This button is the fixed centre of a self-closing hydrogen coupling. It screws onto a guide whose top face is the datum, with an M6 stud 8 mm high. A PTFE sealing disc, 15 mm across, 3 mm thick and bored 9 mm, lies on that face and must be held there. The button's top must be at +12.5 mm, level with the closed coupling's face. A sliding head with a 17 mm mouth rises round it to close; the button may then stand 0.33 mm off centre. When open, the head's face is 5.5 mm below the datum and a tank port of 19.5 mm bore surrounds the button, with at least 50 mm² needed for flow. The pull reaches 750 N at 16 bar and 20 K. It must come off with a spanner. Yearly need: 16.

Phosphor bronze stays tough at 20 K. The button is turned and its flats milled on a stub, which is then faced off; the face is copper plated.

A spigot of 8.95 mm, 3 mm long, passes through the disc and tightens on the guide metal to metal. The disc is thus trapped under a 15.5 mm shoulder without being crushed by the screw.

The rim is 16.8 mm, which nearly fills the 17 mm mouth and leaves 77 mm² inside the tank's port. Below it a cone of about 28° narrows to 15.5 mm. It can take up 0.75 mm off centre, more than twice the 0.33 mm expected, so the rising mouth can't catch.

The M6 thread is blind and leaves 1.5 mm of metal under the face. Its 5 mm core hole must be finished flat, as drawn: a common drill's point is 1.5 mm long and would come through. Two flats, 13 mm apart and 6 mm high, are clear of the head when it is pushed back.

CAD program (OpenSCAD, mm):

```openscad
// Coupling button. Its top face is at z = 0; the guide's top face, the brief's datum, is at z = -12.5.

$fn = 96;

MOUTH_D = 17;
BUTTON_D = MOUTH_D - 0.2;  // when open, it stands inside the tank's port
BUTTON_T = 2;
BUTTON_LEAD = 1.2;  // a cone under its rim centres it in the mouth as the head returns
BUTTON_L = 12.5;
BUTTON_FOOT_D = 15.5;
BUTTON_FLATS = 13;
BUTTON_THREAD = 9.5;
BUTTON_CORE = 11;
SPANNER_W = 6;
DISC_T = 3;
DISC_BORE = 9;
ROD_THREAD = 6;
ROD_CORE = 5;
CHAMFER = 0.3;
FIT = 0.05;  // play of a pilot
BUTTON_SHOULDER = DISC_T - BUTTON_L;  // its spigot tightens on the guide, metal on metal; the closing head presses the disc against this shoulder

module half_section() {
    spigot_r = (DISC_BORE - FIT) / 2;
    polygon([
        // outside
        [spigot_r - CHAMFER, -BUTTON_L],
        [spigot_r, CHAMFER - BUTTON_L],
        [spigot_r, BUTTON_SHOULDER],
        [BUTTON_FOOT_D / 2, BUTTON_SHOULDER],
        [BUTTON_FOOT_D / 2, -BUTTON_T],
        [BUTTON_D / 2, BUTTON_LEAD - BUTTON_T],
        [BUTTON_D / 2, -CHAMFER],
        [BUTTON_D / 2 - CHAMFER, 0],
        // inside
        [0, 0],
        [0, BUTTON_CORE - BUTTON_L],
        [ROD_CORE / 2, BUTTON_CORE - BUTTON_L],
        [ROD_CORE / 2, BUTTON_THREAD - BUTTON_L],
        [ROD_THREAD / 2, BUTTON_THREAD - BUTTON_L],
        [ROD_THREAD / 2, -BUTTON_L]
    ]);
}

module button() {
    difference() {
        rotate_extrude() half_section();
        for (side = [0, 1])  // flats for a spanner
            mirror([side, 0, 0])
                translate([BUTTON_FLATS / 2, -BUTTON_D / 2, -BUTTON_T - SPANNER_W])
                    cube([BUTTON_D, BUTTON_D, SPANNER_W]);
    }
}

button();
```
